Turning a telescope's focus ring must push its inner tube along. This part is the link between them. Radii are from the telescope's axis.

- It is fixed in an aluminium carrier, 22.85 mm outside with an 11 mm bore that light passes through and that must stay clear.
- Around the carrier is a brass guide tube, 23 mm bore and 24.9 mm outside, with a straight slot 4.5 mm wide.
- Around that is the brass ring, with a helical groove 4.6 mm wide from radius 12.5 to 14.2 mm.
- The pin has to be fitted from outside, through the slot, before the ring goes on, and be removable the same way.
- Play in the slot: no more than 0.1 mm.
- Load: 5 N in use, 150 N if the ring is forced at the end of the slot. Greased.
- One per telescope, 600 a year.

Everything must pass a 4.5 mm slot, so the pin is a shoulder screw with no head. Its 4.45 mm body has 0.05 mm of play in the slot and 0.15 mm in the groove.

I turn it from free-cutting steel, 11SMnPb30, blackened: the small pin takes all the rubbing that the brass slot and groove share out along their length.

The body is 3.5 mm high. Sunk 1 mm into the carrier, it ends at radius 13.9 mm, about 0.3 mm short of the groove's floor. An M3 x 0.5 stud of 4.7 mm then stops at 5.7 mm, just outside the clear bore.

Forced, the ring and the slot's end push about 1.1 mm apart. That is 165 N mm. Even if the 1 mm seat took none of it, the stud's 2.35 mm neck would see about 130 MPa, which this steel carries.

It is driven by a 2 mm hexagon socket, 1.5 mm deep. A 2.05 mm pilot hole goes 0.5 mm deeper, to take the broach's chips.

CAD program (FreeCAD, mm):

```python
"""Drive pin. Its shoulder is at z = 0, which is radius 10.425 mm in the telescope; z points outward."""

import math

import FreeCAD as App
import Part
from FreeCAD import Vector

FINE = 0.5  # pitch of the stud's thread
RELIEF = {FINE: 1.3, 0.4: 0.9}  # width of a thread's relief groove, by pitch
PLAY = 0.1  # sliding fits, taken off the shaft
EDGE = 0.3  # broken edges
SLOT_W = 4.5
PIN_D = SLOT_W - PLAY / 2
PIN_H = 3.5
PIN_THREAD = (3, FINE, 4.7)  # diameter, pitch, length
PIN_KEY, PIN_KEY_H, PIN_PILOT, PIN_PILOT_H = 2, 1.5, 2.05, 2


def stud(thread):
    """A thread that stands down from the shoulder at z = 0, with its relief and lead-in."""
    d, pitch, length = thread
    relief = RELIEF[pitch]
    neck = Part.makeCylinder((d - 1.3 * pitch) / 2, relief, Vector(0, 0, -relief))
    shank = Part.makeCylinder(d / 2, length - relief, Vector(0, 0, -length))
    end = min(shank.Edges, key=lambda e: e.CenterOfMass.z)
    return shank.makeChamfer(0.65 * pitch, [end]).fuse(neck)


pin = Part.makeCylinder(PIN_D / 2, PIN_H)
rim = max(pin.Edges, key=lambda e: e.CenterOfMass.z)
pin = pin.makeChamfer(EDGE, [rim]).fuse(stud(PIN_THREAD))
pin = pin.cut(Part.makeCylinder(PIN_PILOT / 2, PIN_PILOT_H, Vector(0, 0, PIN_H - PIN_PILOT_H)))

key_r = PIN_KEY / math.cos(math.pi / 6) / 2
corners = [
    Vector(key_r * math.cos(i * math.pi / 3), key_r * math.sin(i * math.pi / 3), PIN_H)
    for i in range(6)
]
key = Part.Face(Part.makePolygon(corners + corners[:1])).extrude(Vector(0, 0, -PIN_KEY_H))

result = pin.cut(key)
Part.show(result)
```
